This is the sliding lower member of a telescopic strut that carries a worker's arm; 200 a year. Measure from its lower end.

A foot with an 11.9 mm spigot enters 16.5 mm; it is cross-drilled 3 mm at 3.5 mm, and grooved to clear the lock's tip. An end guide with the same spigot enters 14 mm from the top, cross-drilled 7 mm below the top. The tube slides in a polymer bush, 18.15 mm bore and 45 mm long, which covers 16 to 61 mm at the shortest setting and 116 to 161 mm at the longest, where the guide's shoulder meets it.

An M6 screw with a 4 mm dog, 3 mm long, locks it from one side, square to the cross holes. The screw stands at 9 mm when short and 109 mm when long, and needs a stop every 10 mm. Backed off by 3.5 mm, it should still keep the tube roughly aligned.

Loads are 120 N along the tube and 6 N·m of bending at the bush. The air is dusty.

The bush and the spigots settle most of the section: drawn 6061-T6 tube, 18 mm outside and 12 mm inside, sawn to 161 mm so that the guide meets the bush at full length.

A keyway 6.5 mm wide and 1 mm deep gives the M6 screw a flat floor to seat on. Eleven 4.2 mm holes in that floor, 10 mm apart, take the dog. Backed off by 3.5 mm, the dog's tip is still 0.5 mm below the tube's surface, so the keyway leads it to the next hole.

Under the keyway 2 mm of wall is left. The dog bears on it with 120/(4 × 2) = 15 MPa. Through a hole the section modulus is about 350 mm³, so bending adds 6,000/350 = 17 MPa; both are low for this alloy.

The cross holes are 2.98 mm, to grip 3 mm pins. Anodising resists the dust that the bush picks up.

The part in FreeCAD (millimetres):

```python
"""Inner tube. Its lower end is at z = 14, so take 14 off each height here to measure from that end."""

import FreeCAD as App
import Part
from FreeCAD import Vector

STRUT_LENGTH = 400
LENGTH_RANGE = (390, 490)
DOWEL_SEAT = 2.98
TUBE_FROM = 40
INNER_D, INNER_BORE, INNER_FROM, GUIDE_BUSH_L = 18, 12, 14, 45
INNER_TO = TUBE_FROM + GUIDE_BUSH_L + LENGTH_RANGE[1] - STRUT_LENGTH
GUIDE_PIN_Z = INNER_TO - 7
KNOB_Z = 33
KEYWAY_W = 6.5
KEYWAY_FLOOR = INNER_D / 2 - 1
INDEX_D = 4.2
INDEX_PITCH = 10
INDEX_HOLES = [KNOB_Z + n - STRUT_LENGTH for n in range(LENGTH_RANGE[0], LENGTH_RANGE[1] + 1, INDEX_PITCH)]
STUD_PIN_Z = 17.5


def slot(w, z0, z1, y):
    r = w / 2
    a, b = Vector(-r, y, z0), Vector(r, y, z0)
    c, d = Vector(r, y, z1), Vector(-r, y, z1)
    return Part.Face(Part.Wire([
        Part.Arc(a, Vector(0, y, z0 - r), b).toShape(),
        Part.LineSegment(b, c).toShape(),
        Part.Arc(c, Vector(0, y, z1 + r), d).toShape(),
        Part.LineSegment(d, a).toShape(),
    ]))


tube = Part.makeCylinder(INNER_D / 2, INNER_TO - INNER_FROM, Vector(0, 0, INNER_FROM))
tube = tube.cut(Part.makeCylinder(INNER_BORE / 2, INNER_TO - INNER_FROM, Vector(0, 0, INNER_FROM)))
keyway = slot(KEYWAY_W, INDEX_HOLES[0], INDEX_HOLES[-1], -KEYWAY_FLOOR)
tube = tube.cut(keyway.extrude(Vector(0, -2, 0)))
for z in INDEX_HOLES:
    tube = tube.cut(Part.makeCylinder(INDEX_D / 2, INNER_D, Vector(0, 0, z), Vector(0, -1, 0)))
for z in (STUD_PIN_Z, GUIDE_PIN_Z):
    tube = tube.cut(Part.makeCylinder(DOWEL_SEAT / 2, 2 * INNER_D, Vector(-INNER_D, 0, z), Vector(1, 0, 0)))

result = tube.removeSplitter()
Part.show(result)
```
